The load compartment of a round delivery robot is closed by a leaf that turns about the robot's upright axis. Heights count from the floor.
- Opening to cover: from 626 up to about 911 mm high; half-width 141 mm at the sill, 155 mm at 860; above that the cap's edge closes in, to about 130 mm at 900.
- Carrier disc: top face at 891; four screws from below at radius 140, at ±13 and ±38 degrees from the leaf's middle.
- Outside room: radius 205 below 626; supports at radius 202 between 812 and 843, which the leaf passes as it opens.
- The cap's underside is at about 918, 130 mm in front of the axis.
- A stiffening band, outer radius 198.85, is bonded inside the foot, from 610 to 622.
- Guests may push it with 30 N. It should look dark and glossy and resist knocks.
- Quantity: 3,000 a year.

A glossy, tough, curved cover at this volume is a moulding in smoked polycarbonate from a polished tool, with a 3.5 mm wall.

The leaf follows a circle about its axis, so it needs no room outside the robot. Its radius falls from 202.5 mm at the foot to 200 mm at 863. That taper is the mould's draft, and it carries the leaf past the supports at 202. The top rolls inward on a 40 mm radius into a roof sloping at 15 degrees, which ends 130 mm from the axis under the cap. Four bosses reach down from this roof to the carrier, bored for thread-forming screws.

It spans 108 degrees at the top, about 7 mm beyond the opening on each side. The side edges lean in by 3.2 degrees toward the sill, so that the mould halves do not rub as they shut. The overlap there is still about 14 mm. The foot starts at 610, 16 mm below the sill, and hides the band.

CAD program (build123d, mm):

```python
"""Door leaf."""

from functools import cache
from math import cos, radians, sin, tan
from build123d import *

DRAFT, LEAST_DRAFT = 1, 0.6
EDGE_LEAN = 3.2  # of hidden upright edges, beside which cavity and core shut on each other
FAR = 300  # beyond the robot's radius
DOOR_LOW, DOOR_LOW_R, DOOR_R, DOOR_ROLL_Z, DOOR_ROLL_R, DOOR_ROOF, DOOR_TOP_R = 610, 202.5, 200, 863, 40, 15, 130
DOOR_WALL = 3.5
DOOR_HALF = 54
SHEET = 3
BASE_Z = 82
BASE_T = 8
BASE_TOP = BASE_Z + BASE_T
PILLAR_L = 132
DECK_Z = BASE_TOP + PILLAR_L
DECK_T = 4
DECK_TOP = DECK_Z + DECK_T
LOWER_POST_L = 308
UPPER_POST_L = 335
BIN_DECK_Z = DECK_TOP + LOWER_POST_L
BIN_DECK_TOP = BIN_DECK_Z + SHEET
TOP_Z = BIN_DECK_TOP + UPPER_POST_L
TOP_TOP = TOP_Z + SHEET
CARRIER_Z = TOP_TOP + 12
CARRIER_T = 4
DOOR_SCREW_R = 140
DOOR_SCREW_ANGLES = (-38, -13, 13, 38)
CARRIER_TOP = CARRIER_Z + CARRIER_T
SIDES = (-1, 1)


def polar(r, angle):
    """A place in plan; angles count from the door's middle toward +x."""
    return r * sin(radians(angle)), -r * cos(radians(angle))


def prism(plane, outline, amount, both=False):
    with BuildPart() as body:
        with BuildSketch(plane):
            Polygon(*outline, align=None)
        extrude(amount=amount, dir=plane.z_dir, both=both)
    return body.part


def peg(at, way, d, length, draft=DRAFT):
    """A drafted boss or core pin: d across at its start, growing along its way."""
    return Solid.make_cone(d / 2, d / 2 + length * tan(radians(draft)), length, Plane(at, z_dir=way))


def rod(at, way, d, length):
    return Solid.make_cylinder(d / 2, length, Plane(at, z_dir=way))


def door_outline(out):
    """The leaf's section, moved outward by out: its foot, the start, middle and end of the roll, and the roof's end, 10 further in than its trimmed edge."""
    roll = lambda a: (DOOR_R - DOOR_ROLL_R + (DOOR_ROLL_R + out) * cos(radians(a)), DOOR_ROLL_Z + (DOOR_ROLL_R + out) * sin(radians(a)))
    end = roll(90 - DOOR_ROOF)
    return (DOOR_LOW_R + out, DOOR_LOW), roll(0), roll(40), end, (DOOR_TOP_R - 10, end[1] + (end[0] - DOOR_TOP_R + 10) * tan(radians(DOOR_ROOF)))


@cache
def door_form(out, arc=360):
    foot, start, middle, end, top = door_outline(out)
    with BuildPart() as body:
        with BuildSketch(Plane.XZ.rotated((0, 0, -90 - arc / 2))):
            with BuildLine():
                ThreePointArc(start, middle, end)
                Polyline(end, top, (0, top[1]), (0, DOOR_LOW), foot, start)
            make_face()
        revolve(axis=Axis.Z, revolution_arc=arc)
    return body.part


def beside_leaf():
    """What lies beyond the leaf's two edges, which lean in toward the sill."""
    top, low = DOOR_ROLL_Z + 5, DOOR_LOW - 5
    outline = [(0, top), (-(top - low) * tan(radians(EDGE_LEAN)), low), (FAR, low), (FAR, top)]
    return [prism(Plane.XZ, [(side * x, z) for x, z in outline], 2 * FAR).rotate(Axis.Z, side * DOOR_HALF) for side in SIDES]


places = [(*polar(DOOR_SCREW_R, a), CARRIER_TOP) for a in DOOR_SCREW_ANGLES]
with BuildPart() as bosses:
    add([peg(at, (0, 0, 1), 7.5, 24) for at in places])
    add(door_form(-1), mode=Mode.INTERSECT)
with BuildPart() as leaf:
    add(door_form(0, 2 * DOOR_HALF))
    add(door_form(-DOOR_WALL), mode=Mode.SUBTRACT)
    add(rod((0, 0, DOOR_LOW), (0, 0, 1), 2 * DOOR_TOP_R, 2 * FAR), mode=Mode.SUBTRACT)
    add(beside_leaf(), mode=Mode.SUBTRACT)
    add(bosses.part)
    add([peg(at, (0, 0, 1), 2.9, 16, -LEAST_DRAFT) for at in places], mode=Mode.SUBTRACT)

result = leaf.part
```
